This is the front cover of a stepper motor whose shaft is a ball screw. It holds the front bearing and lines the motor up with its mount. Datum: the mounting face on the screw's axis; depths run into the motor.

- Mount: 22 mm recess, 1.6 deep; four M2.5 screws on 23 square, entering 3 mm
- Stator: 28 mm square, its face at depth 7.5; bore 16 mm H6; 0.1 mm air gap to the rotor
- Four M2.5 tie screws on the same square, from behind, up to depth 3.6
- Coil ends: from 16.8 to 24 mm across, standing 2.4 mm in front of the stator
- Bearing: 5 x 13 x 4 mm, front face at depth 4, put in from behind; its outer ring must not creep
- Screw: 6 mm, passing through
- Thrust: 175 N toward the mount through the bearing, or 175 N toward the tail through the tie screws
- 1,000 a year

With an air gap of 0.1 mm, the bearing must run true to the stator's bore. The bell therefore centres in that bore by a spigot, 15.994 mm across and 1.1 mm long. Stator face, spigot and bearing seat are milled in one set-up from 6061-T6, and the mounting face follows. The piece is anodised black.

The bearing presses into a 12.988 mm seat, nominally 0.012 mm tight, to resist creep. The press alone doesn't ensure this: the seat's H7 tolerance lets it reach 13.006 mm, and the ring may measure 12.992 mm, which is 0.014 mm loose. The outer ring is therefore also bonded in with retaining compound, which fills such a gap and is kept off the shields. The ring rests on a shoulder round a 10 mm hole, and this shoulder passes the 175 N into metal 5.5 mm thick, pilot included.

Round the hub a 25.5 mm room, 3 mm deep, clears the 2.4 mm coil ends. A pilot of 21.97 x 1.5 mm enters the mount's recess.

Mount screws and tie screws share four M2.5 threads, cut through the 7.5 mm body. They enter 3 and 3.9 mm, which leaves 0.6 mm between their tips. Thrust toward the tail loads each thread with 175 / 4 = 44 N.

CAD program (OpenSCAD, mm):

```openscad
// Front bell. Origin in the mounting face. The inside is on top: z runs into the motor.

$fn = 96;
eps = 0.01;

M2_5 = 2.5;
EDGE = 0.2;
MOUTH = 0.15;
LEAD_IN = 0.3;
PILOT_PLAY = 0.03;
BEARING_GRIP = 0.012;  // nominal: an H7 seat can come out loose, so retaining compound holds the ring too
WIDTH = 28;
MOTOR_HOLE_GAP = 23;
PILOT_D = 22;
PILOT_H = 1.5;
CORNER_R = 2;
FRONT_BELL_L = 7.5;
BELL_ROOM_D = 25.5;
FRONT_ROOM_DEPTH = 3;
STATOR_BORE = 16;  // each bell's hub centres on the teeth of the stator's honed H6 bore
SPIGOT_H = 1.1;
SPIGOT_PLAY = 0.006;  // g7: keeps the motor's two bearings in line with the end bearing
HUB_D = STATOR_BORE - SPIGOT_PLAY;
MOTOR_BEARING = [5, 13, 4];  // 695: bore, outside, width
FRONT_SEAT = 4;  // the bearing's shoulder behind the motor face
FRONT_HOLE_D = 10;
MOTOR_HOLES = [for (s = [[1, 1], [-1, 1], [-1, -1], [1, -1]]) s * MOTOR_HOLE_GAP / 2];

hub_top = FRONT_BELL_L + SPIGOT_H;

// Cuts down from z = 0, with a chamfered mouth.
module chamfered_hole(d, depth, lead_in = LEAD_IN) {
    translate([0, 0, -depth])
        cylinder(h = depth + eps, d = d);
    translate([0, 0, -lead_in])
        cylinder(h = lead_in + eps, r1 = d / 2, r2 = d / 2 + lead_in + eps);
}

module bell_block() {
    corner = WIDTH / 2 - CORNER_R;
    hull()
        for (x = [-corner, corner], y = [-corner, corner])
            translate([x, y, 0]) {
                cylinder(h = FRONT_BELL_L, r = CORNER_R - EDGE);
                translate([0, 0, EDGE])
                    cylinder(h = FRONT_BELL_L - 2 * EDGE, r = CORNER_R);
            }
}

module hub_and_pilot() {
    hub_r = HUB_D / 2;
    pilot_r = (PILOT_D - PILOT_PLAY) / 2;
    rotate_extrude()
        polygon([
            [0, -PILOT_H],
            [pilot_r - LEAD_IN, -PILOT_H],
            [pilot_r, -PILOT_H + LEAD_IN],
            [pilot_r, eps],
            [hub_r, eps],
            [hub_r, hub_top - LEAD_IN],
            [hub_r - LEAD_IN, hub_top],
            [0, hub_top]
        ]);
}

difference() {
    union() {
        difference() {
            bell_block();
            translate([0, 0, FRONT_BELL_L - FRONT_ROOM_DEPTH])
                cylinder(h = FRONT_ROOM_DEPTH + eps, d = BELL_ROOM_D);
        }
        hub_and_pilot();
    }

    translate([0, 0, hub_top])
        chamfered_hole(MOTOR_BEARING[1] - BEARING_GRIP, hub_top - FRONT_SEAT);
    translate([0, 0, -PILOT_H - eps])
        cylinder(h = PILOT_H + hub_top + 2 * eps, d = FRONT_HOLE_D);

    // NEMA 11 threads: mounting screws enter at the front, tie screws at the back
    for (p = MOTOR_HOLES)
        translate([p[0], p[1], FRONT_BELL_L])
            chamfered_hole(M2_5, FRONT_BELL_L + eps, MOUTH);
}
```
